- Ends the swing of a robot's lower arm at the shoulder, by holding two rubber-like buffers in its path.
- Buffers: 40 mm across, 30 mm high, each with an M8 × 14 stud.
- The arm's lug is 30 mm wide and sweeps radii 92 to 126 about the shoulder axis. It points straight up at zero, and must meet a buffer within 2° after 110° one way and 100° the other.
- Seat: a flat ring on the iron gear case, radii 85 to 128. The lug passes 5 to 44 mm in front of it.
- The ring has eight M8 threads, 16 mm deep, at radius 100 and 45° apart. Two of them lie 22.5° either side of straight down.
- A bearing cup lies in a recess 91 mm across, which breaks the ring's outer edge. Its centre is 149 mm from the axis, 12° from straight down toward the 100° side. The cup ends 1 mm below the seat, but one of its screw heads, at radius 134, stands 2 mm above it.
- The arm's side wall turns 44 mm in front of the ring, and its hub fills the space inside radius 85.
- Blow: the drive's peak of 1,100 N m, either way.
- Quantity: 1,000 a year.

The lug meets each buffer at a slant, about 91 mm from the axis, so the blow is 1,100 / 0.091 = 12.1 kN. The two end faces lie on radial planes, 139° and 129° from the upright lug. Of that, 30 mm of buffer and half the lug take up about 28°, so the lug meets them at about 111° and 101°.

The block is an arc milled from S355. It is 40 mm thick, which leaves 4 mm to the arm's wall. The buffers sit 21 mm above the seat, in M8 threads.

Two hardened 12 mm pins take the shear, one round and one diamond. The round one sees about 11.6 kN once the lever between the pins is counted: 11,600 / 113 = 103 MPa. Two M8 screws, their heads sunk 9 mm, hold the block down against the tipping moment of 12.1 kN × 21 mm = 254 N m.

The part in build123d (millimetres):

```python
"""Stop block.  Two hardened dowels take the blow; the screws only hold it on.

The origin is on the shoulder axis, 12 behind the seat. The arm lies toward -z, and its upright lug points to +y.
"""

import math
from collections import namedtuple
from build123d import *

DRAFT = 1.5
PITCH = {3: 0.5, 4: 0.7, 5: 0.8, 6: 1, 8: 1.25, 10: 1.5, 12: 1.75}
CLEARANCE = {3: 3.4, 4: 4.5, 5: 5.5, 6: 6.6, 8: 9, 10: 11, 12: 13.5}
RING_FACE = -12
RING_SCREW_R = 100
BUFFER_R, BUFFER_ANGLES, STOP_BLOCK_T = 108, (229, 321), 40
BUFFER_SIZE, STOP_DOWEL = (40, 30), (12, 28)
TOP = Plane.XY
CENTRE = [(0, 0)]


def polar(r, angle, about=(0, 0)):
    return about[0] + r * math.cos(math.radians(angle)), about[1] + r * math.sin(math.radians(angle))


def ring(r, count, start=0, about=(0, 0)):
    return [polar(r, start + 360 * k / count, about) for k in range(count)]


def bearing_of(a, b):
    return math.degrees(math.atan2(b[1] - a[1], b[0] - a[0]))


def disc(r, at=(0, 0)):
    """An outline is a list of circles (x, y, r), anticlockwise, with a band drawn tight round them."""
    return [(*at, r)]


def oblong(x0, x1, y0, y1, r):
    (x0, x1), (y0, y1) = sorted((x0, x1)), sorted((y0, y1))
    return [(x0 + r, y0 + r, r), (x1 - r, y0 + r, r), (x1 - r, y1 - r, r), (x0 + r, y1 - r, r)]


def cornered(*corners):
    """The outline of a polygon whose corners (x, y, r) are rounded."""
    if sum(a[0] * b[1] - a[1] * b[0] for a, b in zip(corners, corners[1:] + corners[:1])) < 0:
        corners = corners[::-1]
    circles = []
    for k, (x, y, r) in enumerate(corners):
        back, on = ((Vector(c[:2]) - Vector(x, y)).normalized() for c in (corners[k - 1], corners[(k + 1) % len(corners)]))
        middle = Vector(x, y) + (back + on) * (r / abs(on.cross(back).Z))
        circles.append((middle.X, middle.Y, math.copysign(r, on.cross(back).Z)))
    return circles


def tangents(circles):
    """For each circle, the angles at which the band meets it and leaves it."""
    leaves = [bearing_of(a, b) - math.degrees(math.acos((a[2] - b[2]) / math.dist(a[:2], b[:2]))) for a, b in zip(circles, circles[1:] + circles[:1])]
    return [(a, a + ((b - a) % 360 if c[2] > 0 else -((a - b) % 360))) for c, a, b in zip(circles, leaves[-1:] + leaves, leaves)]


def outline(circles):
    if len(circles) == 1:
        return Wire.make_circle(circles[0][2], Plane(origin=circles[0][:2]))
    arcs = [[polar(c[2], angle, c) for angle in (a, (a + b) / 2, b)] for c, (a, b) in zip(circles, tangents(circles))]
    return Wire([edge for arc, after in zip(arcs, arcs[1:] + arcs[:1]) for edge in (Edge.make_three_point_arc(*arc), Edge.make_line(arc[2], after[0]))])


def prism(plane, circles, start, end):
    return Solid.extrude(Face(plane.offset(start) * outline(circles)), plane.z_dir * (end - start))


def taper(height, angle=DRAFT):
    return abs(height) * math.tan(math.radians(angle))


def spun(points, plane=TOP):
    """The profile (radius, height) revolved about the plane's normal."""
    with BuildPart() as body:
        with BuildSketch(Plane(plane.origin, plane.x_dir, -plane.y_dir)):
            with BuildLine():
                Polyline(*points, close=True)
            make_face()
        revolve(axis=Axis(plane.origin, plane.z_dir))
    return body.part


def remove(*bodies):
    add(list(bodies), mode=Mode.SUBTRACT)


Feature = namedtuple("Feature", "kind plane where d start end more")
FEATURES = []


def note(kind, plane=TOP, where=(), d=0, start=0, end=0, **more):
    FEATURES.append(Feature(kind, plane, where, d, start, end, more))


def sink(plane, points, start, end, profile):
    way = math.copysign(1, end - start)
    cutter = spun([(r, start + way * depth) for r, depth in profile])
    remove(*[plane.location * Pos(*point) * cutter for point in points])


def drill(plane, points, d, start, end, kind="drill", jig=False):
    note(kind, plane, points, d, start, end, jig=jig)
    depth = abs(end - start)
    sink(plane, points, start, end, [(0, 0), (d / 2, 0), (d / 2, depth), (0, depth + taper(d / 2, 20))])


def stepped_hole(kind, plane, points, d, start, end, core, beyond, **more):
    note(kind, plane, points, d, start, end, core=core, beyond=beyond, **more)
    depth = abs(end - start)
    sink(plane, points, start, end, [(0, 0), (d / 2, 0), (d / 2, depth), (core / 2, depth), (core / 2, depth + beyond), (0, depth + beyond + taper(core / 2, 20))])


def tap(plane, points, d, start, end, pitch=None, jig=False):
    pitch = pitch or PITCH[d]
    stepped_hole("tap", plane, points, d, start, end, round(d - pitch, 1), 2 * pitch, pitch=pitch, jig=jig)


def ream(plane, points, d, start, end, beyond=1, jig=False):
    stepped_hole("ream", plane, points, d, start, end, round(d - 0.2, 1), beyond, jig=jig)


def counterbore(plane, points, d, start, end, cored=0):
    note("counterbore", plane, points, d, start, end, cored=cored)
    remove(*[prism(plane, disc(d / 2, point), start, end) for point in points])


def contour(plane, circles, start, end):
    """Takes away all that lies outside the outline."""
    note("contour", plane, circles, 0, start, end)
    remove(prism(plane, disc(1000), start, end) - prism(plane, circles, start, end))


RING_SCREWS = ring(RING_SCREW_R, 8, 22.5)
STOP_BLOCK_SCREWS = RING_SCREWS[5:7]
STOP_BLOCK_DOWELS = [polar(110, a) for a in (259, 304)]


def buffer_faces():
    return [Plane((*polar(BUFFER_R, angle), RING_FACE - BUFFER_SIZE[0] / 2 - 1), (0, 0, 1), (*polar(1, angle + turn), 0)) for angle, turn in zip(BUFFER_ANGLES, (-90, 90))]


(first, last), top = BUFFER_ANGLES, RING_FACE - STOP_BLOCK_T
corners = [(87, first, 2), (129, first, 2), (132, 256, 40), (128, 294, 40), (129, last, 2), (87, last, 2), (94, 295, 40), (94, 255, 40)]
with BuildPart() as piece:
    add(prism(TOP, oblong(-100, 112, -132, -40, 1), top, RING_FACE))
    contour(TOP, cornered(*[(*polar(r, angle), blend) for r, angle, blend in corners]), top, RING_FACE)
    counterbore(TOP, STOP_BLOCK_SCREWS, 14, top, top + 9)
    drill(TOP, STOP_BLOCK_SCREWS, CLEARANCE[8], top + 9, RING_FACE + 1)
    ream(TOP, STOP_BLOCK_DOWELS, STOP_DOWEL[0], RING_FACE, RING_FACE - STOP_DOWEL[1] / 2 - 1)
    for face in buffer_faces():
        tap(face, CENTRE, 8, 0, -17, jig=True)

result = piece.part
```
